Two belt axes of a soldering robot each have an idler pulley on a fixed M6 bolt. This part sits at both ends of the pulley's bearing stack.

- Bearings: two of 6 x 13 x 5 mm, flush with the ends of the 18 mm long pulley. Their inner rings are 8.2 mm across at the face; the outer rings begin just outside that.
- Below: an aluminium boss, 17.9 mm across. The pulley must run 2 mm above it to line up with the belt.
- Above: the bolt's 10 mm head.
- Only the inner rings may be clamped. Pulley and outer rings turn freely.
- The bolt is tightened to about 3 kN.
- 1,200 a year.

Boss and bolt head are both wider than the inner ring, so either would rub on the outer ring if it touched the bearing directly. A standard M6 washer, 12 mm across, would do the same. This one is 8 mm outside, which keeps it within the 8.2 mm inner ring.

The bore is 6.1 mm, so it centres on the bolt with little play and can't creep outward. The length is 2 mm, which sets the pulley's height above the boss. The same piece goes under the head. With a sharp edge it doesn't seat flat there: the fillet under the head of an M6 cap screw reaches up to 6.8 mm across, 0.7 mm more than the bore, and the edge rides on it. So one edge of the bore has a chamfer of 0.4 mm x 45°, which is 6.9 mm across at the face. Both washers go on with that edge toward the bolt's head.

Its ring area is π/4 x (8² - 6.1²) = 21 mm², so 3 kN presses it with 143 MPa. The chamfered face keeps π/4 x (8² - 6.9²) = 12.9 mm², which makes 233 MPa. Cold-drawn stainless 303 yields at about 400 MPa and bears both, and it turns cleanly. Each washer is turned and parted off the bar, then tumbled to take off the burrs that would tilt the ring.

CAD program (CadQuery, mm):

```python
"""Idler washer."""

import cadquery as cq

IDLER_SLEEVE = (6.1, 8)
IDLER_WASHER_T = 2
IDLER_CHAMFER = 0.4  # clears the fillet under the bolt's head

inner, outer = (d / 2 for d in IDLER_SLEEVE)

# the bolt's head is toward +z
washer = (
    cq.Workplane("XY")
    .circle(outer)
    .circle(inner)
    .extrude(IDLER_WASHER_T)
    .faces(">Z")
    .edges(cq.selectors.RadiusNthSelector(0))
    .chamfer(IDLER_CHAMFER)
)

result = washer
```
